- One of two equal blades of a folding drone propeller that turns anticlockwise, seen from above.
- Pivot: an upright 10 mm post, 21 mm from the shaft, with a 1 mm radius at its foot. The room between the washers is 8 mm; they are 18 mm across below and 16 mm above.
- Propeller diameter: 600 mm.
- Duty for the pair: 43 N at 3,750 rpm with at most 1.1 N m for ten minutes at a time; 117 N at 6,200 rpm with 3 N m for seconds.
- It must swing freely out by itself when spun, and fold back by hand for transport.
- Grit, spray, sun and knocks from crop; cheap enough to replace in pairs.
- 18,000 a year.

A blade that is replaced in pairs should come finished from a mould, so I use PA6-GF30, gated at the root.

The blade is widest, 56 mm, at 90 mm from the pivot. Its angle falls from 17 degrees there to 7 at the tip, which keeps the advance between about 210 and 235 mm a turn. Thickness falls from 5.8 mm near the root to 1.1 mm. Both edges keep a 0.9 mm land, so they fill and survive grit.

At 6,200 rpm I estimate 38 g at 130 mm from the shaft, or 2.1 kN. The neck has about 67 mm² just outside the root, which then see about 31 MPa. Lift would bend the neck with 11 N m, but the pull balances that once the blade's centre has risen about 5 mm. A whirl test has to confirm it.

The root is a 22 x 8 mm disc with a 10.2 mm bore, bevelled below to clear the post's radius, and cored by a ring groove on each face. The root's upper face lies 4 mm over its middle, but the blade's first section rises to 0.45 + 0.7 x 5.3 = 4.16 mm. Left whole, the skin would stand up to 0.2 mm proud under the upper washer, and leave a film of about 0.1 mm over the groove, which can't be moulded. So I trim it to 3.9 mm within 11 mm of the pivot: the root's own face then carries the washer, the groove is open, and the root keeps to the 8 mm room.

CAD program (FreeCAD, mm):

```python
"""Anticlockwise blade."""

import math

import FreeCAD as App
import Part
from FreeCAD import Vector

PROPELLER_D, PIVOT_R, POST_D = 600, 21, 10
BLADE_ROOT_D = 22
BLADE_ROOT_T = 8
BLADE_LAND = 0.9
BLADE_ROWS = (  # from the pivot: leading edge, trailing edge, thickness, pitch angle, rise, camber
    (6, 7, -7, 6.2, 0, 0, 0), (17, 9, -9, 5.8, 5, 0, 0), (33, 15, -19, 5, 18, 0.5, 0.7), (55, 21, -30, 4.3, 20, 1, 1.3), (90, 23, -33, 3.8, 17, 1.5, 1.4), (135, 20, -29, 3.2, 13, 2, 1.1),
    (180, 16, -24, 2.6, 10.5, 2.5, 0.9), (220, 12, -20, 2.1, 8.5, 3, 0.7), (250, 9, -16, 1.8, 7.5, 3.5, 0.5), (268, 5, -14, 1.5, 7, 4, 0.3), (PROPELLER_D / 2 - PIVOT_R, -2, -11, 1.1, 7, 4.5, 0.1))


def tan(angle):
    return math.tan(math.radians(angle))


def turned(profile):
    """Revolves a profile of (radius, height) about the z axis."""
    section = Part.Face(Part.makePolygon([Vector(r, 0, z) for r, z in profile + profile[:1]]))
    return section.revolve(Vector(0, 0, 0), Vector(0, 0, 1), 360)


def peg(d, start, end, draft=0):
    """A round boss or hole, d across at start, that narrows toward end by its draft."""
    return turned([(0, start), (d / 2, start), (d / 2 - abs(end - start) * tan(draft), end), (0, end)])


def blade_section(x, lead, trail, thick, pitch, rise, camber):
    """A cambered aerofoil with a narrow land at each edge."""
    def point(share, lift):
        y = lead + (trail - lead) * share
        return Vector(x, y, rise + y * tan(pitch) + lift)

    shape = ((0, 0), (0.1, 0.68), (0.32, 1), (0.65, 0.68), (1, 0))
    skins = [[point(share, 4 * camber * share * (1 - share) + way * (BLADE_LAND / 2 + part * full * (thick - BLADE_LAND))) for share, full in shape] for way, part in ((1, 0.7), (-1, 0.3))]
    splines = []
    for skin in skins:
        curve = Part.BSplineCurve()
        curve.interpolate(Points=skin, Parameters=[0.0, 0.16, 0.38, 0.68, 1.0])
        splines.append(curve.toShape())
    return Part.Wire([splines[0], Part.makeLine(skins[0][-1], skins[1][-1]), splines[1], Part.makeLine(skins[1][0], skins[0][0])])


def make_anticlockwise_blade():
    blade = Part.makeLoft([blade_section(*row) for row in BLADE_ROWS], True, False, False, 8)
    r, half = BLADE_ROOT_D / 2, BLADE_ROOT_T / 2
    blade = blade.cut(peg(BLADE_ROOT_D + 2, half + 0.9, half - 0.1, draft=45))  # keeps the skin below the root's upper face
    root = turned([(0, -half), (r - 1, -half), (r - 0.1, 1 - half), (r, 0), (r - 0.1, half - 1), (r - 1, half), (0, half)])
    blade = blade.fuse(root).removeSplitter()
    blade = blade.cut(peg(POST_D + 0.2, -half, half))
    blade = blade.cut(peg(POST_D + 1.2, -half, 1 - half, draft=45))  # clears the post's fillet
    for side in (-1, 1):  # coring
        blade = blade.cut(turned([(r - 3.6, side * half), (r - 3.3, side * 2.5), (r - 2.1, side * 2.5), (r - 1.8, side * half)]))
    return blade


result = make_anticlockwise_blade()
Part.show(result)
```
